- Joins a robot arm's forearm to its gripper: it pitches on one servo and carries a second that rolls the gripper.
- Datum: on the pitch axis (y) where the roll axis (x, forward) crosses it.
- Pitch horns: 20 in diameter, four M3 on a 14 circle, faces at y = −18.7 (driven) and 18.7 (idler, which can move 0.5 outward). Travel ±100°.
- The forearm ends at x = −16.4; it is 48 wide and 30.4 high. The case of its pitch servo, 32 wide and 24.7 high, runs on between the horns to x = 10.1.
- Roll servo: horn face at x = 60.1. Case 45.2 x 24.7 x 32 thick, output 10.1 from one end. Tapping holes in its rear face at 8.3 and 32.8 from the output, 20.5 apart. On the same face, a strip 14 wide stands 1.5 proud from 18.5 to 30 from the output, and two sockets for the servo's lead lie at 15.4, 9.8 apart; a plug stands 1 proud.
- The gripper's flat lead passes on the left and must not be snagged.
- Loads: 0.2 kg held 160 ahead of the pitch axis; 2.9 N m at either servo's stall.
- 400 a year.

The roll servo lies level across the piece, which keeps the body 33 mm high, with 3.95 mm of wall above and below the case. The servo drops in from the front; four screws hold it from behind, reached before the wrist goes onto the forearm.

The fork is 37.7 mm wide inside, 0.3 mm more than the horns. Its round lugs are 23 mm across, which leaves a wall outside the sunk screw heads.

Between lugs and body the piece narrows to a neck. At 100° of pitch the forearm's corner comes to 17.8 mm along and 13.5 mm up, where the wrist reaches only about 9 mm. At the body's full 16.5 mm it would strike.

On the left, a 3 mm ear stands 10 mm outside the lug, and the lead runs between them.

It is printed in PLA on its underside, with supports, so that the lugs bend along the layers.

The model, in build123d:

```python
"""Wrist."""

import math
from build123d import *

X, Y, Z = Vector(1, 0, 0), Vector(0, 1, 0), Vector(0, 0, 1)
SIDES = (-1, 1)
FLIP = Rot(180, 0, 0)
THROUGH = 150  # a cut that is longer than its way through any piece
ROLL_OUT = 60.1
PLAY = 0.2
M2_CLEAR = 2.3
M2_HEAD = 4.2
M3_CLEAR, M3_HEAD = 3.4, 6
M2_FLOOR = 1.4  # under the head of a 2 x 6 tapping screw, which then grips over two diameters
LEAD_IN = 0.6
ROOF_HEIGHT = 1.3  # of a pointed hole, in radii
SERVO_NOSE = 10.1
SERVO_TAIL = 35.1
SERVO_W = 24.7
SERVO_H = 32
STRIP_W = 14
STRIP_H = 35
STRIP_BACK = (-30, -18.5)
LUG_PITCH = 20.5
LUG_NEAR = 8.3
LUG_BACK = 32.8
LUG_DEPTH = 6
SOCKET_X = -15.4
SOCKET_PITCH = 9.8
PLUG_T = 3.6
SHAFT_D = 6
HORN_D = 20
HORN_FACE = 18.7
HORN_CIRCLE = 14
HORN_FLOOR = 3.6
FORK_PLAY = 0.3  # by which a fork is wider than the horns; its screws then draw the idler out to the cheek
IDLER_FACE = HORN_FACE + FORK_PLAY
CRADLE_D, CRADLE_H = (HORN_D + 0.3, 24), 0.8  # an arc inside each cheek, which stops the horn under its screw holes
POCKET_W, POCKET_H, POCKET_END = SERVO_W + 2 * PLAY, SERVO_H + 2 * PLAY, SERVO_TAIL + PLAY
FORK_CENTRE_HOLE = 3
LUG_R = (HORN_CIRCLE + M3_HEAD) / 2 + 1.5  # of a round cheek, with a wall outside its counterbores
FORK_R = 4
FORK_SIDE = 32
WRIST_BACK, WRIST_FRONT, WRIST_LEFT, WRIST_TOP, WRIST_LUG_LEFT = 22, 59, 38, 16.5, 25
WRIST_NECK, WRIST_BLEND, WRIST_NOTCH, WRIST_EAR_T, WRIST_EDGE = (20, 4.6), 8, 43.5, 3, 3.6  # the neck's x and half height
WRIST_CHEEK = [(26, -FORK_SIDE), (40, -26.5), (49, -17.5), (56, -3), (WRIST_FRONT, 14)]  # a curve in plan
WRIST_STATIONS = (12, 17, 22, 27, 35, 47, 61)
WRIST_ROWS = {
    -34: (3, 3.4, 4.4, 5.6, 8.8, 11.6, 12),
    -22: (3, 4.2, 7, 10.4, 13, 14.4, 14.8),
    -10: (4, 6, 10.8, 15, 15.8, 16, 16.2),
    2: (5, 7, 12, 16.4, 17.2, 17.2, 17.2),
    15: (6, 8, 13, 17.2, 17.8, 17.8, 17.8),
    28: (6, 8, 13, 17.2, 17.8, 17.8, 17.8),
    40: (3, 4.6, 11.4, 16.4, 17.8, 17.8, 17.8),
}
WRIST_WINDOWS, WRIST_WINDOW_SLANT, WRIST_WINDOW_EDGE = [(33, 19.5), (47, 19.5)], -49, 0.8
WRIST_WINDOW = (18.4, 7.2)  # a long hexagon: over its points and its flats
WRIST_PAD, WRIST_PAD_H, WRIST_GROOVE = ((34, 47), (-13, 7)), 1.6, ((30, 50), (-6, -1))  # spans in x and y; a cable tie passes under the pad


def frame(origin=(0, 0, 0), x=X, z=Z):
    return Plane(origin, x_dir=x, z_dir=z).location


def facing(origin, way):
    """A screw's place: it bears at origin, and its head points along way."""
    return Plane(origin, z_dir=way).location


def both(width):
    return -width / 2, width / 2


def mirrored(half):
    """A whole outline from its half on the positive side of the second coordinate."""
    return [*half, *[(u, -v) for u, v in reversed(half)]]


def ring(diameter, angles, z=0):
    return [Rot(0, 0, a) * Pos(diameter / 2, 0, z) for a in angles]


ROLL_SERVO = frame((ROLL_OUT - HORN_FACE, 0, 0), -Y, X)
LINK_HORN = frame(z=-Y)
HORN_ANGLES = range(45, 360, 90)
HORN_SCREWS = ring(HORN_CIRCLE, HORN_ANGLES, HORN_FACE + HORN_FLOOR)
IDLER = FLIP * Pos(0, 0, FORK_PLAY)
IDLER_SCREWS = [IDLER * at for at in HORN_SCREWS]


def lugs(back, height, side=1):
    """A pair of screws into a servo's case, on the horn's side (1) or the idler's (-1)."""
    return [facing((-back, s * LUG_PITCH / 2, side * height), Z * side) for s in SIDES]


LUG_SEAT = POCKET_H / 2 + M2_FLOOR
ROLL_SCREWS = lugs(LUG_NEAR, LUG_SEAT, -1) + lugs(LUG_BACK, LUG_SEAT, -1)


def block(xs, ys, zs, mode=Mode.ADD):
    with Locations(tuple(sum(span) / 2 for span in (xs, ys, zs))):
        Box(*(abs(b - a) for a, b in (xs, ys, zs)), mode=mode)


def cut(xs, ys, zs):
    block(xs, ys, zs, Mode.SUBTRACT)


def rod(d, z0, z1, mode=Mode.ADD):
    with Locations((0, 0, (z0 + z1) / 2)):
        Cylinder(d / 2, abs(z1 - z0), mode=mode)


def bore(d, z0, z1):
    rod(d, z0, z1, Mode.SUBTRACT)


def outline(points, radius=0):
    with BuildSketch() as sketch:
        Polygon(*points, align=None)
        if radius:
            fillet(sketch.vertices(), radius)
    return sketch.sketch


def teardrops(d, centres):
    """Holes with a pointed roof, which print lying without support; a short bridge blunts the point."""
    r, k = d / 2, math.sqrt(0.5)
    top = r * ROOF_HEIGHT
    with BuildSketch() as sketch:
        with Locations(*centres):
            Circle(r)
            Polygon((0, 0), (r * k, r * k), (r / k - top, top), (top - r / k, top), (-r * k, r * k), align=None)
    return sketch.sketch


def prism(sketch, along, span, mode=Mode.ADD, at=Location()):
    """Extrudes a sketch over a span of x (sketch in y, z), of y (sketch in x, z) or of z (sketch in x, y)."""
    low, high = sorted(span)
    plane = {"x": Plane.YZ.offset(low), "y": Plane.XZ.offset(-high), "z": Plane.XY.offset(low)}[along]
    plane = Plane(at * plane.location)
    extrude(sketch.moved(plane.location), high - low, dir=plane.z_dir, mode=mode)


def screw_holes(seats, clear, head, grip, sink=THROUGH, at=Location()):
    """Clearance holes under the heads, and counterbores over them."""
    with Locations(*[at * seat for seat in seats]):
        bore(clear, -grip, 0)
        bore(head, 0, sink)


def pointed_heads(seats, head, depth, way, at=Location()):
    """Points the counterbores over these seats toward way, so that they print without support."""
    for seat in seats:
        mouth = Plane(seat)
        prism(teardrops(head, [(0, 0)]), "z", (0, depth), Mode.SUBTRACT, at * frame(mouth.origin, way.cross(mouth.z_dir), mouth.z_dir))


def fork_holes(at, pointed=False, centre=False):
    """Four sunk screws into each horn."""
    screw_holes(HORN_SCREWS + IDLER_SCREWS, M3_CLEAR, M3_HEAD, HORN_FLOOR, HORN_FACE, at)
    if pointed:
        pointed_heads(HORN_SCREWS + IDLER_SCREWS, M3_HEAD, HORN_FACE, Y, at)
    if centre:
        with Locations(at):
            bore(FORK_CENTRE_HOLE, HORN_FACE, 2 * HORN_FACE)


def horn_seats(at, radius, spread):
    """On both cheeks of a fork whose horns slide in along +x: a lead-in at the rim, and the cradle that stops and centres the horn."""
    reach = CRADLE_D[1]
    with BuildSketch() as cradle:
        Circle(CRADLE_D[1] / 2)
        Circle(CRADLE_D[0] / 2, mode=Mode.SUBTRACT)
        Polygon((0, 0), *mirrored([(reach * math.cos(math.radians(spread)), reach * math.sin(math.radians(spread)))]), align=None, mode=Mode.INTERSECT)
    for side, face in ((1, HORN_FACE), (-1, IDLER_FACE)):
        ramp = [(-radius - 1, face), (2 * LEAD_IN - radius, face), (-radius, face + LEAD_IN), (-radius - 1, face + LEAD_IN)]
        prism(outline([(x, side * z) for x, z in ramp]), "y", both(2 * radius), Mode.SUBTRACT, at)
        prism(cradle.sketch, "z", (side * (face - CRADLE_H), side * face), at=at)


def fork_gap(at, web, radius=FORK_R):
    """The room between a fork's cheeks, from its tip to its web."""
    tip = -math.copysign(SERVO_W, web)
    with BuildSketch() as sketch:
        Polygon((tip, HORN_FACE), (web, HORN_FACE), (web, -IDLER_FACE), (tip, -IDLER_FACE), align=None)
        fillet([v for v in sketch.vertices() if abs(v.X - web) < 0.01], radius)
    prism(sketch.sketch, "y", both(2 * SERVO_W), Mode.SUBTRACT, at)


def wrist_section(y, heights):
    """The wrist's body in side view at this y."""
    upper = list(zip(WRIST_STATIONS, heights))
    with BuildSketch(Plane.XZ.offset(-y)) as section:
        with BuildLine():
            for s in SIDES:
                Spline(*[(x, s * z) for x, z in upper])
            for x, z in (upper[0], upper[-1]):
                Line((x, -z), (x, z))
        make_face()
    return section.sketch


def wrist_window(centre, z, grow=0):
    point, flat = WRIST_WINDOW[0] / 2 + grow * math.sqrt(2), WRIST_WINDOW[1] / 2 + grow
    corners = [(-point, 0), (flat - point, flat), (point - flat, flat), (point, 0), (point - flat, -flat), (flat - point, -flat)]
    return outline(corners).moved(Pos(*centre, z) * Rot(0, 0, WRIST_WINDOW_SLANT))


neck, waist = WRIST_NECK
lean = math.atan2(waist, neck) + math.acos(LUG_R / math.hypot(neck, waist))
with BuildPart() as part:
    # Body and lugs, trimmed to the round cheek in plan and flat above and below
    loft([wrist_section(y, heights) for y, heights in WRIST_ROWS.items()])
    with BuildSketch() as lug:
        Polygon(*mirrored([(LUG_R * math.cos(lean), LUG_R * math.sin(lean)), WRIST_NECK, (WRIST_CHEEK[0][0], waist)]), align=None)
        fillet(lug.vertices().group_by(Axis.X)[1], WRIST_BLEND)
        Circle(LUG_R)
    prism(lug.sketch, "y", (-FORK_SIDE - 1, WRIST_LEFT + 1))
    with BuildSketch() as plan:
        with BuildLine():
            Spline(*WRIST_CHEEK, tangents=(X, Y))
            Polyline(WRIST_CHEEK[-1], (WRIST_FRONT, WRIST_LEFT), (-2 * LUG_R, WRIST_LEFT), (-2 * LUG_R, -FORK_SIDE), WRIST_CHEEK[0])
        make_face()
    prism(plan.sketch, "z", both(2 * WRIST_TOP), Mode.INTERSECT)
    for s in SIDES:
        prism(outline([(WRIST_LEFT - WRIST_EDGE, s * WRIST_TOP), (WRIST_LEFT, s * WRIST_TOP), (WRIST_LEFT, s * (WRIST_TOP - WRIST_EDGE))]), "x", both(THROUGH), Mode.SUBTRACT)
    # Fork, and an ear that guards the lead on the idler's side
    fork_gap(LINK_HORN, WRIST_BACK)
    cut((-2 * LUG_R, WRIST_BACK), (WRIST_LUG_LEFT, WRIST_LEFT - WRIST_EAR_T), both(THROUGH))
    horn_seats(LINK_HORN, LUG_R, 35)
    fork_holes(LINK_HORN)
    # The servo drops in from the front and is screwed from behind
    with Locations(ROLL_SERVO):
        cut((-POCKET_END, SERVO_NOSE + PLAY), both(POCKET_W), (-POCKET_H / 2, SERVO_H))
        cut((STRIP_BACK[0] - PLAY, STRIP_BACK[1] + PLAY), both(STRIP_W + 2 * PLAY), (-STRIP_H / 2 - PLAY, 0))
        bore(SHAFT_D + 1, -SERVO_H, 0)
        cut((-IDLER_FACE, SOCKET_X + PLUG_T * 0.75), both(2 * (SOCKET_PITCH + PLAY)), (WRIST_BACK - FORK_R - 1 - ROLL_SERVO.position.X, 0))
    screw_holes(ROLL_SCREWS, M2_CLEAR, M2_HEAD, M2_FLOOR, LUG_DEPTH, ROLL_SERVO)
    notch = mirrored([(WRIST_NOTCH + POCKET_W / 2, POCKET_W / 2), (WRIST_FRONT, POCKET_W / 2)])
    prism(outline([(WRIST_NOTCH, 0), *notch]), "y", (-FORK_SIDE, 0), Mode.SUBTRACT)
    # Slanted windows with bevelled rims, and the pad for the lead
    for centre in WRIST_WINDOWS:
        levels = [(-WRIST_TOP - 1, 0), (WRIST_TOP - WRIST_WINDOW_EDGE, 0), (WRIST_TOP + WRIST_WINDOW_EDGE / 2, 1.5 * WRIST_WINDOW_EDGE)]
        loft([wrist_window(centre, z, grow) for z, grow in levels], ruled=True, mode=Mode.SUBTRACT)
    block(*WRIST_PAD, (POCKET_W / 2 + 1, WRIST_TOP + WRIST_PAD_H))
    cut(*WRIST_GROOVE, (WRIST_TOP - WRIST_PAD_H, WRIST_TOP + PLAY))

result = part.part
```
